- Links the clamp that holds a solder-wire needle to a slotted arc on a robot's iron, so that a setter can aim the wire at the tip.
- Datum: the fixing point on the arc, seen in the plane of iron and needle.
- Arc: 5 mm thick, with a slot 4.5 mm wide. A screw comes through it from the front; its rear face is the mounting plane.
- Needle clamp: its face lies in the same plane, with an M4 thread. In the usual setting that thread is 10.1 mm nearer the iron and 53.6 mm lower.
- Both ends must swivel when loosened and hold when tightened, with one hex key.
- Load: the wire may push back with 24 N along a line 26.5 mm from the arc's fixing point and 6 mm in front of the mounting plane.
- Warm air and flux near a 380 °C tip; turns at up to 600°/s.
- 300 a year.

Both faces lie in one plane, so a flat link is enough: two holes √(10.1² + 53.6²) = 54.5 mm apart.

It is laser-cut from 4 mm 6061-T6 with round ends 11 mm wide, so no corner swings out when it is turned. The wire's push gives 24 × 26.5 = 640 N mm at the arc. The section there, less its hole, has a modulus of about 77 mm³, so the stress is 8 MPa. The push also runs 6 + 2 = 8 mm in front of the link's middle and bends it flatwise: 24 × 8 = 190 N mm on a modulus of 19 mm³ adds 10 MPa at most. Together that stays below 20 MPa, against a yield of about 240 MPa. Thickness is set by the thread, not by strength.

The arc has only a slot, so the link carries the M4 thread at that end, and the screw clamps the arc between its head and the link. The clamp brings its own thread, so the other end is a 4.5 mm clearance hole. Each joint then needs one screw and no nut, and both can be set with one key. Tumbling removes the burrs before anodising.

The part in CadQuery (millimetres):

```python
"""Needle arm. The origin is the clearance hole for the needle clamp's screw, on the face away from clamp and arc; x runs to the arc's fixing point, the brief's datum."""

import math
import cadquery as cq

CLEAR = {3: 3.4, 4: 4.5, 5: 5.5, 6: 6.6}  # ISO 273 medium


def polar(radius, angle, centre=(0, 0)):
    return (centre[0] + radius * math.cos(math.radians(angle)), centre[1] + radius * math.sin(math.radians(angle)))


ARC_CENTRE = (0, -67)
ARC_IN = 77
ARC_OUT = 104
ARC_SET = 56
ARC_MID = (ARC_IN + ARC_OUT) / 2
TIP_END = -114
NEEDLE_ANGLE, NEEDLE_CLAMP_AT, NEEDLE_PIVOT, NEEDLE_ARM_T = 40, 78, 8, 4


def on_arc(radius, angle):
    """A point of the needle's arc, at an angle from the upright."""
    return polar(radius, 90 - angle, ARC_CENTRE)


ARC_SCREW_AT = on_arc(ARC_MID, ARC_SET)
NEEDLE_PIVOT_AT = polar(NEEDLE_PIVOT, NEEDLE_ANGLE - 90, polar(NEEDLE_CLAMP_AT, NEEDLE_ANGLE, (0, TIP_END)))
NEEDLE_ARM_L = math.dist(ARC_SCREW_AT, NEEDLE_PIVOT_AT)

arm = (
    cq.Workplane("XY")
    .center(NEEDLE_ARM_L / 2, 0)
    .slot2D(NEEDLE_ARM_L + 11, 11)
    .extrude(NEEDLE_ARM_T)
    .faces(">Z")
    .workplane(origin=(0, 0, 0))
    .hole(CLEAR[4])
    .pushPoints([(NEEDLE_ARM_L, 0)])
    .hole(4)
)

result = arm
```
